- The robot-side part of an omni wheel's body; with the middle disc it holds one row of rollers.
- Datum: wheel axis and mid-plane; inboard is negative.
- Middle disc: meets this part at −11. Two 3 mm pegs stand 4 mm out of it at radius 27.4, at 56.25° and 236.25°. Their spacing may err by 0.33 mm.
- Rollers: eight, at 0°, 45° and so on, axes at −11 and 40.5 mm from the wheel's axis. Barrels 19 mm thick; bushes 23.4 long; pins 3 × 30. They touch the floor at radius 50.
- A fixed drive housing, 47 mm across, passes through the middle.
- Four 2.9 mm tapping screws enter from inboard at radius 27.4, from 11.25°, 90° apart.
- Chassis begins at −32.
- Up to 150 N on one roller. 18 a year, on carpet.

Eight barrel-shaped half pockets with pin grooves would be slow to mill, so I print the disc in PA12 powder. The joint lies in the rollers' axes, so pins and rollers simply drop in before the middle disc closes them.

The disc is 95 mm across, which leaves the rollers 2.5 mm proud. It is 14 mm thick: the pockets go 10.7 mm deep, for 1.2 mm of air round each tread, and 3.3 mm of wall stays behind them. Pockets are 24 mm long, so the bushes have 0.6 mm of end play. Each pin end rests on 3 mm of nylon: 75 N over 9 mm² is about 8 MPa.

The 49 mm bore clears the fixed housing by 1 mm all round. One peg enters a 3.3 mm round hole, the other a radial slot of 3.3 × 3.8. Two round holes would take only 0.30 mm of spacing error; this pair takes 0.55.

The model, in build123d:

```python
"""Inner disc."""

import math
from build123d import *

CLEAR = {3: 3.4, 4: 4.5, 5: 5.5, 6: 6.6}  # ISO 273 medium
SIDES = (-1, 1)  # left, right
EDGE = 0.5  # lead-in chamfers
WHEEL_R = 50
WHEEL_W = 50
WHEEL_AT = 210
GEAR_FACE = 200
SHAFT_COLLAR = 8
HUB_FLANGE = 6
HUB_SCREW_R = 14.5
HUB_AT = GEAR_FACE + SHAFT_COLLAR - WHEEL_AT
DISC_D = 95
DISC_BORE = 20.3
HOLLOW_D = 49
ROLLERS = 8
ROLLER_D = 19
ROW_Z = 11
POCKET_L = 24
POCKET_GAP = 1.2
ROLLER_AT = WHEEL_R - ROLLER_D / 2
ROLLER_PIN = (3, 30)  # hardened
TIE_R, TIE_COUNT, TIE_TURN = 27.4, 4, 11.25  # screws that hold the discs together
PEG_D, PEG_L, PEG_PLAY, PEG_TURN = 3, 4, 0.3, TIE_TURN + 45  # locate the discs on each other
PEG_SLOT = 3.8  # one peg stands in a round hole, the other in a radial slot of this length
TO_LEFT = Rot(90, 0, 0)
ROWS = {-ROW_Z: 0, ROW_Z: 180 / ROLLERS}  # place on the axis: stagger
ROLLER_SEATS = [Rot(0, 0, turn + k * 360 / ROLLERS) * Pos(ROLLER_AT, 0, z) * TO_LEFT for z, turn in ROWS.items() for k in range(ROLLERS)]


def peg(d, z0, z1, mode=Mode.ADD):
    with Locations((0, 0, (z0 + z1) / 2)):
        Cylinder(d / 2, abs(z1 - z0), mode=mode)


def hole(d, z0, z1):
    peg(d, z0, z1, Mode.SUBTRACT)


def roller_outline(length, gap=0):
    """Half of a roller's barrel, which follows the wheel's circle, with a gap round it."""
    end = math.sqrt((WHEEL_R + gap) ** 2 - (length / 2) ** 2) - ROLLER_AT
    with BuildSketch(Plane.XZ) as outline:
        with BuildLine():
            Polyline((end, -length / 2), (0, -length / 2), (0, length / 2), (end, length / 2))
            ThreePointArc((end, length / 2), (ROLLER_D / 2 + gap, 0), (end, -length / 2))
        make_face()
    return outline.sketch


def make_roller_pocket():
    """The room for a roller and its pin, open toward the rim."""
    half = roller_outline(POCKET_L, POCKET_GAP)
    with BuildPart() as pocket:
        revolve(Rot(0, 0, 90) * half, Axis.Z, 180)
        for side in SIDES:
            extrude(Rot(0, 0, side * 90) * half, amount=ROLLER_D, dir=(1, 0, 0))
        peg(ROLLER_PIN[0], -ROLLER_PIN[1] / 2 - 0.3, ROLLER_PIN[1] / 2 + 0.3)
    return pocket.part


def wheel_disc(z0, z1, pocket):
    """The disc with its half pockets for the rollers and their pins, and the hollow for the drive housing. The smaller bore and the two screw holes fall inside the hollow and leave no trace."""
    peg(DISC_D, z0, z1)
    hole(DISC_BORE, z0, z1)
    hole(HOLLOW_D, -WHEEL_W / 2, HUB_AT + HUB_FLANGE)
    with Locations(*[seat for seat in ROLLER_SEATS if z0 - 1 < seat.position.Z < z1 + 1]):
        add(pocket, mode=Mode.SUBTRACT)
    with PolarLocations(HUB_SCREW_R, 2):
        hole(CLEAR[4], z0, z1)


def peg_seats(z0, z1):
    """A round hole centres the disc on one peg, and a slot clocks it on the other."""
    with BuildSketch(Plane.XY.offset(z0)) as seats:
        with PolarLocations(TIE_R, 1, PEG_TURN):
            Circle((PEG_D + PEG_PLAY) / 2)
        with PolarLocations(TIE_R, 1, PEG_TURN + 180):
            SlotOverall(PEG_SLOT, PEG_D + PEG_PLAY)
    extrude(seats.sketch, amount=z1 - z0, mode=Mode.SUBTRACT)


pocket = make_roller_pocket()
with BuildPart() as disc:
    wheel_disc(-WHEEL_W / 2, -ROW_Z, pocket)
    chamfer(disc.edges().group_by(Axis.Z)[0].sort_by(SortBy.RADIUS)[-1], EDGE)
    with PolarLocations(TIE_R, TIE_COUNT, TIE_TURN):
        Hole(1.6)
    peg_seats(-ROW_Z - PEG_L - EDGE, -ROW_Z)

result = disc.part
```
